An arm carries a turning needle holder ahead of a vertical guide. From the lead screw's axis and its nut's flange face, it mates with: the guide carriage, 14 mm behind, M3 holes 14 mm to each side at heights 0 and 15; the nut, body 10.4 mm, flange below, on M2 screws 7.2 mm to each side; a countersunk 12 mm spindle 9 left and 140 ahead, its bearing ring seating at height 45.2, in a 30 mm hub fitted from below; a 35 mm motor hanging at 47 right, 2 behind, face at 37.5, screws 42 apart, sliding 3 mm for tension. Its belt, 4 mm wide and 1.4 thick, runs at 41 to 45 over rollers 27 ahead, 12.5 left and 1.5 right. A yoke 11.5 mm wide rises 11 right, 45 ahead. The needle, 97 mm from the spindle, pushes up with 30 N, stalled 110. Over the screw a roof stops it at 49; a flange of the frame, 23 ahead, then clears it by 0.5. A 2 mm pin in the hub reaches 20 mm from the spindle at height 29, 70° anticlockwise of the needle from above; the arm stops it with the needle 30° left and 12° right of straight back. Yearly: 1,500.

With the holder straight ahead, 30 N bends the neck, 192 mm behind the needle, by about 5.8 N m; turned sideways, it twists the arm by 2.9 N m. A closed tube would be stiffest, but hub and belt could not get in. So the front is a channel open below, the root a box open above, and the belt crosses between them through a window.

The roof is 4 mm thick, since it carries most of the twist. Walls are 2.6 mm and swell at the neck: beside the window the right one is 4.2 and the left one 3.6. Round the hub they are hollowed to a 17 mm radius, so that the belt slips past. The right side steps in at the neck for the yoke.

A356, investment-cast and delivered in temper T6, gives these thin walls without milling a large block away. Carriage seat, nut seat and spindle boss are then machined from one another. The 0.8 mm fillet beside the nut's web would run 0.55 mm under the heads of the two left carriage screws, and they would not seat flat. Both seats are therefore spot-faced level with the plate, with the 6.4 mm cutter that also sinks the upper right screw; it takes 0.2 mm off the web's side. The motor's wing is 2.5 mm thick, with slots for belt tension.

The part in build123d (millimetres):

```python
"""Arm. X runs to the right from the lead screw's axis, Y rearward, Z up; that axis stands at y = 23, and the nut's flange face at z = 112."""

import math
from build123d import *

SUB = Mode.SUBTRACT
RIVET_D = 3
Z_FLEX = (13.5, 0.9)
FLEX_CLAMP_EDGE = 2.25
PIN_D, STOCK = 2, 0.5  # dowels; what a casting carries on its machined faces
CAN_D = 35
EAR_PITCH = 42
THETA_EARS = 40
PILOT_D = 10
TENSION_SLOT = 3
MOTOR_X, MOTOR_Y, MOTOR_PLATE = 47, 25, 2.5  # the belt's motor, x from the lead screw, and the thickness of its plate
SPRING_D = 9
SPRING_L = 12
SPRING_AT = 5.3
SPRING_SEAT = 2
SPRING_X = MOTOR_X - CAN_D / 2 - SPRING_L
Z_LOOP_Y = 19.5
Z_CLAMP_Z = 134.5
Z_SCREW_Y = 23
Z_CARRIAGE_Y, Z_CARRIAGE_Z, Z_CARRIAGE_W = 37, 119.5, 40
LEDGE = 2
Z_CARRIAGE_SCREWS = [(x, Z_CARRIAGE_Z + z) for x in (-14, 14) for z in (-7.5, 7.5)]
ARM_Z, ARM_W, ARM_WALL, ARM_TOP, ARM_NOSE = (143, 162), 38, 2.6, 4, -142  # the roof carries most of the open channel's twist
ARM_STOP, ARM_SLOPE_END = 161, -2  # the belt box's rim falls to that height, at which it passes under the frame's flange and meets the slide's roof
NOSE_TAPER, NOSE_PAD = 3.5, (-134, -122, 0.4)  # a pad on the right wall: its ends, and how far it stands out
NECK_X, NECK_Y, NECK_WALL, FLOOR_FRONT = (-26, 15), -35, 4.2, -22  # the channel where it meets the belt box
WINDOW_R = (1.5, 3)  # left and right corners of the neck's window, where the twist passes from roof to floor
NOTCH_X, NOTCH_Y = 4.8, (-31, -15)  # takes the pusher's yoke at the right stop
ROOT_FLOOR, ROOT_X, ARM_FOOT, ARM_PLATE_Y = 146.5, (-25, 19.5), 103, 32
WING_Z, WING_FRONT, WING_END = 149.5, 4, 78
WEB_Y, WEB_R, ARCH_R, FLEX_PAD_X = 12, 11, 9.4, -13
NUT_Z = 112
NUT_HOLE = 11
NUT_SEAT = 18.5
NUT_SCREWS = [(way * 7.2, Z_SCREW_Y) for way in (-1, 1)]
HUB_X, HUB_Y = -9, -117
ARM_HOLES = [(-9, -66, 4.5), (0, -63, 5.5), (9, -67, 4.5), (-6.5, -88, 4.5), (7, -89.5, 4.5)]  # x from the arm's middle
ARM_SLOTS, ARM_RIVETS, ARM_RIVET_Z, ROOT_RIVET = (-40, -88), (-46, -100), 150.5, (10.5, 0.5)
NOSE_POCKET, NOSE_POCKET_X, NOSE_POCKET_Z = (12, 5.5, 1.2), -13, 152.5
BLOCK_HOLES, ARM_COUNTERBORE = (120.5, 133.5), 6.4
ROLLERS = [(-12.5, -4), (1.5, -4)]
ARM_BOARD_X = -4.5
ARM_BOARD_RIVET = 118
HEADER_Z = 132.5
HEADER_RELIEF = 3.2  # the header's pins stand 2.2 out of the board's back
THETA_STOPS = (120, 438)  # left rear and right rear
HUB_Z = 137.5
HUB_BEARING, HUB_BEARINGS, RING_D = (12, 21, 5), (1.5, 14.7), 14.6  # ball bearings 6801, and what bears on their inner rings
HUB_ROOM = 17  # the arm's walls are hollowed to that radius, so that the belt slips up round the hub
STOP_ANGLE = 70
LUG_Z = 140
THETA_FLAG = (22, 29)  # a second lug, behind the hub, for the home sensor
SPINDLE_SINK = 14.8
X, Y, Z = Vector(1, 0, 0), Vector(0, 1, 0), Vector(0, 0, 1)
UP = (Align.CENTER, Align.CENTER, Align.MIN)


def level(z):
    """Sketch plane (X, Y) at that height."""
    return Plane.XY.offset(z)


def front(y):
    """Sketch plane (X, Z); a negative extrusion goes rearward."""
    return Plane.XZ.offset(-y)


def side(x):
    """Sketch plane (Y, Z); an extrusion goes to the right."""
    return Plane.YZ.offset(x)


def polar(r, angle, centre=(0, 0)):
    return centre[0] + r * math.cos(math.radians(angle)), centre[1] + r * math.sin(math.radians(angle))


def outline(*points):
    """A face through corners (u, v) or (u, v, corner radius)."""
    spots, corners = [Vector(*p[:2]) for p in points], []
    for i, p in enumerate(spots):
        if len(points[i]) == 2:
            corners.append([p])
            continue
        a, b, r = (spots[i - 1] - p).normalized(), (spots[(i + 1) % len(spots)] - p).normalized(), points[i][2]
        half = math.radians(a.get_angle(b)) / 2
        corners.append([p + a * (r / math.tan(half)), p + (a + b).normalized() * (r / math.sin(half) - r), p + b * (r / math.tan(half))])
    edges = []
    for corner, following in zip(corners, corners[1:] + corners[:1]):
        if len(corner) == 3:
            edges.append(Edge.make_three_point_arc(*corner))
        if (corner[-1] - following[0]).length > 1e-6:
            edges.append(Edge.make_line(corner[-1], following[0]))
    face = Face(Wire(edges))
    return face if face.normal_at().Z > 0 else -face


def span(u0, u1, v0, v1, r=0):
    """A rectangle by its edges."""
    return outline(*[(u, v, r) if r else (u, v) for u, v in ((u0, v0), (u1, v0), (u1, v1), (u0, v1))])


def block(x0, x1, y0, y1, z0, z1, mode=Mode.ADD):
    extrude(level(z0) * span(x0, x1, y0, y1), z1 - z0, dir=Z, mode=mode)


def drill(plane, spots, d, depth):
    """Flat-bottomed holes from that plane; a positive depth runs along its normal."""
    with Locations(*[plane.location * Pos(*spot, depth / 2) for spot in spots]):
        Cylinder(d / 2, abs(depth), mode=SUB)


def blend(builder, r, *near):
    """Fillets the edge nearest to each of those points."""
    fillet([builder.edges().sort_by_distance(at)[0] for at in near], r)


def ears(angle, centre=(0, 0)):
    return [polar(EAR_PITCH / 2, angle + turn, centre) for turn in (0, 180)]


def motor_slots(angle, centre):
    """Slots along u in which a motor slides to tension its belt."""
    slot = lambda at, w: span(at[0] - (w + TENSION_SLOT) / 2, at[0] + (w + TENSION_SLOT) / 2, at[1] - w / 2, at[1] + w / 2, w / 2)
    return [slot(centre, PILOT_D + 0.4), *(slot(ear, 3.4) for ear in ears(angle, centre))]


def clamp_screws(flex, middle):
    return [middle + way * (flex[0] / 2 + FLEX_CLAMP_EDGE) for way in (-1, 1)]


def lug_end(theta, way, inner):
    """Y from the hub at which the stop pin's leading side meets the left wall's inner face, so far from the hub; way is the sense of the turn."""
    angle = math.radians(theta + STOP_ANGLE)
    return -inner * math.tan(angle) + way * PIN_D / 2 / math.cos(angle)


RIGHT_FLARE = math.degrees(math.atan2(NECK_X[1] - HUB_X - ARM_W / 2, NECK_Y - HUB_Y))  # of the arm's right wall
ARM_RIVET_PLANES = [Plane((HUB_X + ARM_W / 2 + (y - HUB_Y) * math.tan(math.radians(RIGHT_FLARE)), y, ARM_RIVET_Z), x_dir=Z, z_dir=X.rotate(Axis.Z, -RIGHT_FLARE)) for y in ARM_RIVETS]
Z_CLAMP_SCREWS = [(y, Z_CLAMP_Z) for y in clamp_screws(Z_FLEX, Z_LOOP_Y)]


def nose_pocket():
    """The keyed recess in the arm's nose, as a solid."""
    width, height, depth = NOSE_POCKET
    with BuildPart() as pocket:
        with BuildSketch(front(ARM_NOSE)), Locations((NOSE_POCKET_X, NOSE_POCKET_Z)):
            Rectangle(width, height)
            with Locations((2, height / 2), (-3, -height / 2)):
                Circle(1.6)
        extrude(amount=-depth)
        block(NOSE_POCKET_X - width / 2, NOSE_POCKET_X + width / 2, ARM_NOSE, ARM_NOSE + ARM_WALL + 0.5, NOSE_POCKET_Z - height / 2, NOSE_POCKET_Z - 0.8)
    return pocket.part


machined = True

(low, top), (root0, root1), w, rear = ARM_Z, ROOT_X, ARM_WALL, Z_CARRIAGE_Y
left, right, wing_top, motor, screw = HUB_X - ARM_W / 2, HUB_X + ARM_W / 2, WING_Z + MOTOR_PLATE, (MOTOR_X, MOTOR_Y), [(0, Z_SCREW_Y)]
(neck0, neck1), (notch0, notch1), ceiling, boss = NECK_X, NOTCH_Y, top - ARM_TOP, HUB_Z + HUB_BEARINGS[1] + HUB_BEARING[2]
in0, in1, straight = neck0 + NECK_WALL, NOTCH_X - NECK_WALL, (HUB_Y + THETA_FLAG[1] + 2, HUB_Y - 2)
pocket, (pad0, pad1, proud) = nose_pocket(), NOSE_PAD
with BuildPart() as channel:  # open below; its walls thicken toward the neck
    with BuildSketch(level(low)):
        add(outline((in0, FLOOR_FRONT, WINDOW_R[0]), (in0, NECK_Y), *[(left + w, y) for y in straight], (left + 3.3 + w, ARM_NOSE + w, 4), (right - 3.3 - w, ARM_NOSE + w, 7), (right - w, HUB_Y),
                    (neck1 - NECK_WALL, NECK_Y - 4.5, 2), (in1, notch0 - 4, 5), (in1, FLOOR_FRONT, WINDOW_R[1])))
    extrude(amount=ceiling - low)
    fillet(channel.edges().group_by(Axis.Z)[-1], 1.2)
with BuildPart() as belt_box:  # open above
    with BuildSketch(level(ROOT_FLOOR)):
        add(outline((in0, FLOOR_FRONT - 1.5, WINDOW_R[0]), (in1, FLOOR_FRONT - 1.5, WINDOW_R[1]), (in1, notch1 + 2, 4), (root1 - w, -8, 1), (root1 - w, MOTOR_Y - 8), (SPRING_X - 2, MOTOR_Y - 6),
                    (SPRING_X - 2, ARM_PLATE_Y + 1.5, 1), (root0 + w, ARM_PLATE_Y + 1.5, 1), (root0 + w, -2)))
    extrude(amount=top - ROOT_FLOOR)
    fillet(belt_box.edges().group_by(Axis.Z)[0].filter_by(lambda e: e.center().Y > FLOOR_FRONT), 0.8)
with BuildPart() as arm:
    with BuildSketch(level(low)):  # channel and belt box, with the notch for the pusher
        add(outline((root0, notch1), (neck0, NECK_Y), *[(left, y) for y in straight], (left + NOSE_TAPER, ARM_NOSE, 6), (right - NOSE_TAPER, ARM_NOSE, 9), (right, HUB_Y), (neck1, NECK_Y, 0.8),
                    (NOTCH_X, notch0, 2.5), (NOTCH_X, notch1, 4), (root1, -10, 1.5), (root1, rear), (root0, rear)))
    extrude(amount=top - low)
    with BuildSketch(level(ROOT_FLOOR)):
        add(outline(*[(right - NOSE_TAPER * (HUB_Y - y) / (HUB_Y - ARM_NOSE) + out, y) for y, out in ((pad0, -1), (pad0, proud), (pad1, proud), (pad1, -1))]))
    extrude(amount=top - ROOT_FLOOR)
    add([channel.part, belt_box.part], mode=SUB)
    block(root0 + w, root1, WING_FRONT + MOTOR_PLATE, rear, wing_top, top, SUB)
    block(-21, FLEX_PAD_X, 10, 30, low, ROOT_FLOOR, SUB)  # window for the Z flex
    for x, y, d in ARM_HOLES:  # cored, and wider below
        with Locations((HUB_X + x, y, ceiling)):
            Cone(d / 2 + 0.8, d / 2, ARM_TOP, align=UP, mode=SUB)
    with BuildSketch(level(ceiling)):
        with Locations(*[(HUB_X, y) for y in ARM_SLOTS]):
            SlotOverall(4.5, 2.8, rotation=90)
    extrude(amount=ARM_TOP, mode=SUB)
    add(pocket, mode=SUB)
    with Locations((HUB_X, HUB_Y, boss)):
        Cylinder(RING_D / 2, top - boss, align=UP)
    for y0, y1 in ((lug_end(THETA_STOPS[0], -1, HUB_ROOM), lug_end(THETA_STOPS[1], 1, ARM_W / 2 - w)), THETA_FLAG):
        block(left, left + w, HUB_Y + y0, HUB_Y + y1, LUG_Z, low)
    drill(level(LUG_Z), [(HUB_X, HUB_Y)], 2 * HUB_ROOM, boss - STOCK - LUG_Z)
    with BuildSketch(level(WING_Z)):  # wing for the theta motor
        add(outline((root1, WING_FRONT), (WING_END, WING_FRONT), (WING_END, 44, 4), (58, 44, 3), (53, rear), (root1, rear)))
        add(motor_slots(THETA_EARS, motor), mode=SUB)
    extrude(amount=MOTOR_PLATE)
    with BuildSketch(level(wing_top)), Locations(*ears(THETA_EARS, motor)):
        SlotOverall(6.4 + TENSION_SLOT, 6.4)
    extrude(amount=-0.8, mode=SUB)
    block(root1, WING_END, WING_FRONT, WING_FRONT + MOTOR_PLATE, ROOT_FLOOR, top)
    block(WING_END - MOTOR_PLATE, WING_END, WING_FRONT, 20, WING_Z, top)
    with BuildSketch(side(neck0)):
        add(outline((FLOOR_FRONT, top), (ARM_SLOPE_END, ARM_STOP), (rear, ARM_STOP), (rear, top)))
    extrude(amount=WING_END - neck0, mode=SUB)
    block(-19, 26, ARM_PLATE_Y, rear, ARM_FOOT, low)  # plate for the guide's carriage
    block(root1, 26, ARM_PLATE_Y, rear, low, WING_Z)
    block(Z_CARRIAGE_W / 2, 26, rear, rear + LEDGE, ARM_FOOT, WING_Z)
    block(18, 26, 25, ARM_PLATE_Y, ARM_FOOT, NUT_Z + 4)
    with BuildSketch(level(NUT_Z)):  # web round the lead nut
        add(outline((-WEB_R, WEB_Y), (WEB_R, WEB_Y, WEB_R), (WEB_R, ARM_PLATE_Y), (-WEB_R, ARM_PLATE_Y)))
    extrude(amount=low - NUT_Z)
    with BuildSketch(level(ARM_FOOT)):  # arch under it
        add(outline((-WEB_R, WEB_Y, WEB_R), (WEB_R, WEB_Y, WEB_R), (WEB_R, ARM_PLATE_Y), (-WEB_R, ARM_PLATE_Y)))
    extrude(amount=NUT_Z - ARM_FOOT)
    with BuildSketch(level(ARM_FOOT)):
        add(outline((-ARCH_R, Z_SCREW_Y - ARCH_R, ARCH_R), (ARCH_R, Z_SCREW_Y - ARCH_R, ARCH_R), (ARCH_R, Z_SCREW_Y + ARCH_R, 3), (-ARCH_R, Z_SCREW_Y + ARCH_R, 3)))
    extrude(amount=NUT_Z - STOCK - ARM_FOOT, mode=SUB)
    block(ARM_BOARD_X - 2.5, ARM_BOARD_X + 2.5, WEB_Y, WEB_Y + HEADER_RELIEF, HEADER_Z - 7, HEADER_Z + 7, SUB)
    block(-WEB_R, -9.3, WING_FRONT, WEB_Y, NUT_Z + 2, low)  # fence for the Z flex
    block(FLEX_PAD_X, -WEB_R, WING_FRONT + 3, ARM_PLATE_Y, Z_CLAMP_Z - 3, low)  # pad for its clamp
    with BuildSketch(level(NUT_Z + 4)):  # three-hole block
        add(outline((9.5, WING_FRONT, 1), (root1, WING_FRONT, 1), (root1, ARM_PLATE_Y), (9.5, ARM_PLATE_Y)))
    extrude(amount=low - NUT_Z - 4)
    with BuildSketch(level(ARM_FOOT)):  # horn
        add(outline((21, rear), (26, rear), (26, 39.5), (33, 44, 8), (42, 45), (42, 43), (47, 43), (47, 49.5), (42, 49.5), (42, 48), (32, 47.3, 10), (21, 42)))
    extrude(amount=7)
    drill(level(ROOT_FLOOR), screw, NUT_HOLE - 1, ARM_FOOT - ROOT_FLOOR)
    drill(front(WING_FRONT), [(Z_CARRIAGE_SCREWS[-1][0], z) for z in BLOCK_HOLES], 4, -8)
    drill(side(SPRING_X), [(MOTOR_Y, WING_Z - SPRING_AT)], SPRING_D + 0.3, SPRING_SEAT)
    wall, end = WING_FRONT + MOTOR_PLATE, WING_END - MOTOR_PLATE
    blend(arm, 1, (MOTOR_X, wall, wing_top), (end, 15, wing_top), (end, wall, top - 4))
    for at in ((-WEB_R, ARM_PLATE_Y, NUT_Z + 8), (9.5, WEB_Y + 5.5, HEADER_Z)):
        blend(arm, 0.8, at)
    if machined:
        drill(level(NUT_Z), screw, NUT_SEAT, -STOCK)
        drill(level(NUT_Z), screw, NUT_HOLE, ROOT_FLOOR - NUT_Z)
        drill(level(NUT_Z), NUT_SCREWS, 2, 3.8)
        drill(level(NUT_Z), NUT_SCREWS, 1.6, 4.8)
        with Locations((HUB_X, HUB_Y, top)):
            CounterSinkHole(HUB_BEARING[0] / 2, SPINDLE_SINK / 2, 8, 90)
        drill(level(ROOT_FLOOR), [ROOT_RIVET], RIVET_D, low - ROOT_FLOOR)
        drill(side(FLEX_PAD_X), Z_CLAMP_SCREWS, 2, 4)
        drill(side(FLEX_PAD_X), Z_CLAMP_SCREWS[1:], 1.6, 5)
        drill(level(ROOT_FLOOR), ROLLERS, 3, low - ROOT_FLOOR)
        drill(front(rear), Z_CARRIAGE_SCREWS, 3.4, rear - ARM_PLATE_Y)
        drill(front(ARM_PLATE_Y), Z_CARRIAGE_SCREWS[:2] + Z_CARRIAGE_SCREWS[-1:], ARM_COUNTERBORE, ARM_PLATE_Y - WING_FRONT)  # on the left it clears the web's fillet from under the heads
        drill(front(WEB_Y), [(ARM_BOARD_X, ARM_BOARD_RIVET)], RIVET_D, -4.2)
        with Locations(Plane((ARM_BOARD_X, WEB_Y + 4.2, ARM_BOARD_RIVET), z_dir=Y)):
            Cone(RIVET_D / 2, 0, 0.9, align=UP, mode=SUB)
        for plane in ARM_RIVET_PLANES:
            drill(plane, [(0, 0)], RIVET_D, -NECK_WALL - 0.3)

result = arm.part
```
